- A cable chain runs in a circle inside a robot's round base. Its upper run needs support where it would otherwise sag.
- Heights are from the floor, angles and radii from the base's axis.
- Chain: 62 mm wide, centred on radius 150, underside at 158 mm. It needs support at least from −80° to −35°, and slides on and off at both ends. Leave it some 5 mm of air while it hangs straight.
- Supports: four cast seats at height 149, each with an M4 thread, at radii 138 and 166 on the angles −74° and −44°.
- Room: radius 98 to 184. A grease pipe crosses below at −30°; its top is at 141 mm.
- Load: under 50 N, sliding. Some splash water gets in.
- Needed: 800 a year.

Nothing on the upper side may catch a chain link, and that decides most of the shape. The shelf is a 3 mm sheet sector from radius 120 to 181, almost the chain's full width, and flat from −86° to −28°. On the seats at 149 its top comes to 152 mm, 6 mm under the chain.

Both ends are bent down by 20° over an 18 mm lip. The top edge there drops about 6.5 mm, so a sagging link meets a ramp instead of an edge. The lip's lowest point stays above 142 mm, clear of the grease pipe.

The four M4 screws are countersunk. The sinks are 9.4 mm across, so the heads lie just below the surface.

DC01 cut by laser and bent on the brake needs no special tooling. Its zinc plating suits the splash water. Between the two pairs of seats the sheet spans only about 80 mm, which is little for 50 N on 3 mm steel.

The model, in build123d:

```python
"""Chain shelf. z is the base's axis; z = 0 is the shelf's underside on its seats, 149 mm above the floor."""

import math
from build123d import *

CLEAR = {3: 3.4, 4: 4.5, 5: 5.5, 6: 6.6, 8: 9, 10: 11, 12: 13.5}


def polar(r, degrees):
    return r * math.cos(math.radians(degrees)), r * math.sin(math.radians(degrees))


def grid(xs, ys):
    return [(x, y) for x in xs for y in ys]


SHELF_T = 3
SHELF_R = (120, 181)
SHELF_SPAN = (-86, -28)
SHELF_RIBS = (-74, -44)
SHELF_LIP, SHELF_LIP_ANGLE, SHELF_BEND = 18, 20, 3  # both its ends are bent down, as ramps
SHELF_SCREWS = [polar(r, a) for r, a in grid((138, 166), SHELF_RIBS)]
SHELF_SINK = 9.4  # for M4 countersunk heads, which lie just under the face


def bar(plane, size, start, end, r=0, taper=0):
    """A rectangle about the plane's origin, extruded from start to end; taper narrows it on the way."""
    with BuildPart() as piece:
        with BuildSketch(plane.offset(start)):
            RectangleRounded(*size, r) if r else Rectangle(*size)
        extrude(amount=end - start, taper=taper)
    return piece.part


def shelf_outline():
    with BuildSketch() as outline:
        Circle(SHELF_R[1])
        Circle(SHELF_R[0], mode=Mode.SUBTRACT)
        Polygon((0, 0), *(polar(2 * SHELF_R[1], a) for a in SHELF_SPAN), align=None, mode=Mode.INTERSECT)
    return outline.sketch


outline = shelf_outline()
with BuildPart() as shelf:
    extrude(outline, SHELF_T)
    for angle, side in zip(SHELF_SPAN, (-1, 1)):
        hinge_line = Axis((0, 0, -SHELF_BEND), (*polar(-side, angle), 0))
        end = Plane(Rot(0, 0, angle) * Pos(sum(SHELF_R) / 2, 0, SHELF_T / 2) * Rot(-90 * side, 0, 0))
        with BuildSketch(end):
            Rectangle(SHELF_R[1] - SHELF_R[0], SHELF_T)
        revolve(axis=hinge_line, revolution_arc=SHELF_LIP_ANGLE)
        add(bar(end, (SHELF_R[1] - SHELF_R[0], SHELF_T), 0, SHELF_LIP).rotate(hinge_line, SHELF_LIP_ANGLE))
    with Locations(*((x, y, SHELF_T) for x, y in SHELF_SCREWS)):
        CounterSinkHole(CLEAR[4] / 2, SHELF_SINK / 2, counter_sink_angle=90)

result = shelf.part
```
